Nineteen spring contacts carry signals from a robot to its tool. This piece holds and insulates them in a metal housing.

Datum: the mating face and the contact pattern's centre; plus is toward the tool.

- Contacts: one central, six at R3.6 from 0°, twelve at R7 from 15°; position within a 0.04 mm zone
- Each contact: 2.23 mm barbed barrel, pressed in from +1 to −13.5 mm; 2.8 mm plunger head above it, tip at +4.8 mm, moving 2.1 mm; 1.5 N; 24 V, 2 A
- Housing: 20.5 mm bore from +4 to −8 mm, then, past a shoulder, a room 24 mm high that reaches 12 mm inward and 18 mm outward
- O-ring 20 x 1 mm in the shoulder; lip seal with 19.8 mm bore on the front
- Lead plug, 22.7 x 18.7 mm, pushed on from behind; its leads leave outward
- Cover gasket at −32.2 mm holds the insulator in
- Coolant mist; 300 a year

The insulator is trapped, so it needs no screws. A 20.4 mm nose fills the housing's bore and stands 1.5 mm out of it to carry the lip seal. A 23.8 mm square flange rests on the shoulder over the O-ring and can't turn in the 24 mm room. From the flange two rails run back to −32.2 mm, where the cover's gasket presses on them. The 19 mm channel between them guides the lead plug and is open at both ends for the leads.

Each seat is reamed to 2.2 mm, a light press for the barrel, and holds it over 14.5 mm. Above it a 3 mm well clears the plunger's head. Neighbouring wells keep about 0.6 mm of wall, enough for 24 V.

Acetal insulates, takes up little water and cuts cleanly. I mill it, because 300 a year doesn't repay a mould, and because all 19 seats can be cut in one set-up to hold the 0.04 mm zone.

The part in build123d (millimetres):

```python
"""Master insulator."""

import math
from dataclasses import dataclass
from build123d import *

X = (1, 0, 0)
Y = (0, 1, 0)
NX = (-1, 0, 0)
NZ = (0, 0, -1)
MASTER, TOOL = 1, -1
DRILL_POINT = 140
SIGNAL_T = {MASTER: 35.5, TOOL: 20.5}
RECESS_DEPTH = 6
INSERT_D, INSERT_FACE = 20.5, {MASTER: 5.5, TOOL: -RECESS_DEPTH}
ROOM_FLOOR = -8
INSERT_SQUARE, INSERT_CORNER, INSERT_CHANNEL, INSERT_BACK = 23.8, 4, 19, {MASTER: -13.5, TOOL: -9.5}
LID_T = 2.5
GASKET_SEAT = 0.8
CONTACT_RINGS = ((0, 1, 0), (3.6, 6, 0), (7, 12, 15))  # radius, count, first angle
CONTACT_SHANK_D = 1.5  # seats in the tool half's insulator; not used for this piece
PLUNGER_WELL_D = 3
BARREL_D = 2.2
BARREL_Z = 1


def sin(angle):
    return math.sin(math.radians(angle))


def cos(angle):
    return math.cos(math.radians(angle))


def contacts(scale=1):
    return [(scale * r * cos(a + k * 360 / n), scale * r * sin(a + k * 360 / n)) for r, n, a in CONTACT_RINGS for k in range(n)]


@dataclass(frozen=True)
class Holes:
    """Like holes: their mouths, the way they run, and the depth of their full diameter."""
    name: str
    spots: list
    way: tuple
    d: float
    depth: float
    flat: bool = False  # no drill point
    mouth: float = 0  # chamfer
    pitch: float = 0
    core: float = 0  # drill before the tap or reamer
    core_depth: float = 0

    def places(self, down=0):
        """A place in each hole, so far down, with z pointing out of it."""
        across = Y if self.way in (X, NX) else X
        return [Plane(Vector(s) + Vector(self.way) * down, across, -Vector(self.way)).location for s in self.spots]


def reamed(name, spots, way, d, depth, flat=False, mouth=0.3):
    return Holes(name, spots, way, d, depth, flat, mouth, 0, d - 0.2, depth + 0.6)


def section(*points):
    """Half section about z, from (radius, z) points."""
    with BuildSketch(Plane.XZ) as half:
        Polygon(*points, align=None)
    return half.sketch


def drill(*patterns):
    for h in patterns:
        r, core, end = h.d / 2, (h.core or h.d) / 2, h.core_depth or h.depth
        point = 0 if h.flat else core / math.tan(math.radians(DRILL_POINT / 2))
        wall = [(0, 0), (r + h.mouth, 0), (r, -h.mouth), (r, -h.depth), (core, -h.depth), (core, -end), (0, -end - point)]
        with BuildPart(mode=Mode.PRIVATE) as hole:
            revolve(section(*dict.fromkeys(wall)), Axis.Z)
        with Locations(*h.places()):
            add(hole.part, mode=Mode.SUBTRACT)


def level(part, z):
    """The edges that lie in the plane at z."""
    return part.edges().filter_by(lambda e: abs(e.bounding_box().min.Z - z) + e.bounding_box().size.Z < 1e-3)


RAIL_END = {hand: LID_T + GASKET_SEAT - thick for hand, thick in SIGNAL_T.items()}
INSERT_NOSE_D, INSERT_LEAD = INSERT_D - 0.1, 0.3


def insulator_holes(hand):
    spots, through = [(x, y, INSERT_FACE[hand]) for x, y in contacts()], INSERT_FACE[hand] - INSERT_BACK[hand] + 0.5
    if hand == TOOL:
        return [Holes("contact seats", spots, NZ, CONTACT_SHANK_D, through)]
    return [reamed("contact seats", spots, NZ, BARREL_D, through, mouth=0), Holes("plunger wells", spots, NZ, PLUNGER_WELL_D, INSERT_FACE[hand] - BARREL_Z, flat=True)]


hand = MASTER

end = RAIL_END[hand]
with BuildPart() as insert:
    with BuildSketch(Plane.XY.offset(ROOM_FLOOR)):
        Circle(INSERT_NOSE_D / 2)
    extrude(amount=INSERT_FACE[hand] - ROOM_FLOOR)
    chamfer(level(insert, INSERT_FACE[hand]), INSERT_LEAD)
    with BuildSketch(Plane.XY.offset(ROOM_FLOOR)):
        RectangleRounded(INSERT_SQUARE, INSERT_SQUARE, INSERT_CORNER)
    extrude(amount=end - ROOM_FLOOR)
    with BuildSketch(Plane.XY.offset(end)):
        Rectangle(INSERT_SQUARE, INSERT_CHANNEL)
    extrude(amount=INSERT_BACK[hand] - end, mode=Mode.SUBTRACT)
    drill(*insulator_holes(hand))

result = insert.part
```
